This is the vessel body of a 500 mL laboratory reaction flask; four separate sockets join it gas-tight. Heights are from its lowest point, distances from its vertical axis.

- Sits in a heating mantle made for a 105 mm sphere.
- Centre socket: shank 32 mm outside, 27.6 mm bore, square end at height 109 mm, on the axis.
- Three side sockets, at right, front and left: shanks 28 mm outside, 23.6 mm bore, leaning 15° outwards. Each shank's axis passes 39.6 mm out at height 86.9 mm. Its end is hollowed to a 90 mm cylinder, lying level across the neck with its axis 6.7 mm out at height 63.8 mm.
- Holds 500 mL, visibly, and drains through the front port.
- Full vacuum; -80 to 250 °C; sudden changes of 80 K; solvents and acids.
- 3,000 a year.

Solvents, 250 °C and a visible charge call for glass, and the 80 K changes for borosilicate 3.3, which expands little. The sockets can then be fused on, if they are the same glass.

The mantle gives a 105 mm sphere. I make the wall 2.2 mm, equal to the shanks', so the seals join like to like. That leaves 533 mL inside, and vacuum puts 0.1 × 52.5 / 4.4 = 1.2 MPa of compression into the plain sphere.

At 3,000 a year the bulb is blown in a mould, with a short centre neck. The side ports are blown out and reamed to low collars that end on the shanks' hollowed ends.

Outside blends are 8 mm at the centre and 4 mm at the sides. Inside they are 10.2 and 6.2 mm, so the wall stays even round the corner. Larger side blends would run past the seams. The ports open straight into the bulb, with no ledge to hold liquid.

The model, in CadQuery:

```python
"""Flask."""

import math

import cadquery as cq

BULB_D = 105
WALL = 2.2  # of bulb and necks
BULB_R = BULB_D / 2
BEAD_D = 33  # of the sockets' beads; here only the length of the cylinder that shapes the side collars' ends
HEIGHT = 162
CENTRE_D = 32
CENTRE_SEAL_R = 8
CENTRE_SEAM = 53  # from the mouth to where the socket is fused on
SIDE_D = 28
SIDE_SEAL_R = 4
SIDE_SEAM = 60  # from the mouth to the middle of the oval seam
MITRE = 35  # slant of that seam
SADDLE_D = 90
SIDE_LENGTH = 66  # from the bulb to the mouth
LEAN = 15  # from the vertical
PORT_ANGLE = 49  # from the bulb's pole to where a side neck's axis enters
BEARINGS = (0, -90, -180)  # right, front, left
ROOT = 20  # overlap of a collar with the bulb; no glass is left standing in the room


def up(distance):
    return cq.Location((0, 0, distance))


def turn(axis, angle):
    return cq.Location((0, 0, 0), axis, angle)


X, Y, Z = (1, 0, 0), (0, 1, 0), (0, 0, 1)
BULB_CENTRE = cq.Vector(0, 0, BULB_R)
PORT = up(BULB_R) * turn(Y, PORT_ANGLE) * up(BULB_R)
SIDE_MOUTHS = [turn(Z, bearing) * PORT * turn(Y, LEAN - PORT_ANGLE) * up(SIDE_LENGTH) for bearing in BEARINGS]
SEAM = up(-SIDE_SEAM) * turn(Y, MITRE)  # seen from a side socket's mouth
SADDLE = SEAM * up(-SADDLE_D / 2) * turn(X, 90)


def bulb_with_collars(inset):
    """The sphere and the blended collars of its four ports; inset is the depth under the outer face."""
    saddle = cq.Workplane(cq.Plane(SADDLE)).cylinder(BEAD_D, SADDLE_D / 2 + inset)
    side_collar = (
        cq.Workplane("XY")
        .cylinder(SIDE_LENGTH + ROOT, SIDE_D / 2 - inset, centered=(True, True, False))
        .translate((0, 0, -(SIDE_LENGTH + ROOT)))
        .intersect(saddle)
    )

    # bulb, seal and centre collar are turned from one profile, with its seam at the back
    bulb_r = BULB_R - inset
    collar_r = CENTRE_D / 2 - inset
    seal_r = CENTRE_SEAL_R + inset
    seal_x = collar_r + seal_r
    seal_rise = math.sqrt((bulb_r + seal_r) ** 2 - seal_x**2)  # of the seal's centre over the bulb's
    share = bulb_r / (bulb_r + seal_r)
    body = (
        cq.Workplane("YZ")
        .moveTo(0, BULB_R - bulb_r)
        .threePointArc((bulb_r, BULB_R), (seal_x * share, BULB_R + seal_rise * share))
        .tangentArcPoint((collar_r, BULB_R + seal_rise), relative=False)
        .lineTo(collar_r, HEIGHT - CENTRE_SEAM)
        .lineTo(0, HEIGHT - CENTRE_SEAM)
        .close()
        .revolve(360, (0, 0, 0), (0, 1, 0))
    )
    for mouth in SIDE_MOUTHS:
        body = body.union(cq.Workplane(obj=side_collar.val().moved(mouth)))

    def is_side_joint(edge):
        """An oval edge that lies on the bulb."""
        on_bulb = (edge.startPoint() - BULB_CENTRE).Length < bulb_r + 1
        return on_bulb and edge.geomType() not in ("CIRCLE", "LINE")

    return body.edges().filter(is_side_joint).fillet(SIDE_SEAL_R + inset)


outside = bulb_with_collars(0)
room = bulb_with_collars(WALL)
result = outside.cut(room)
```
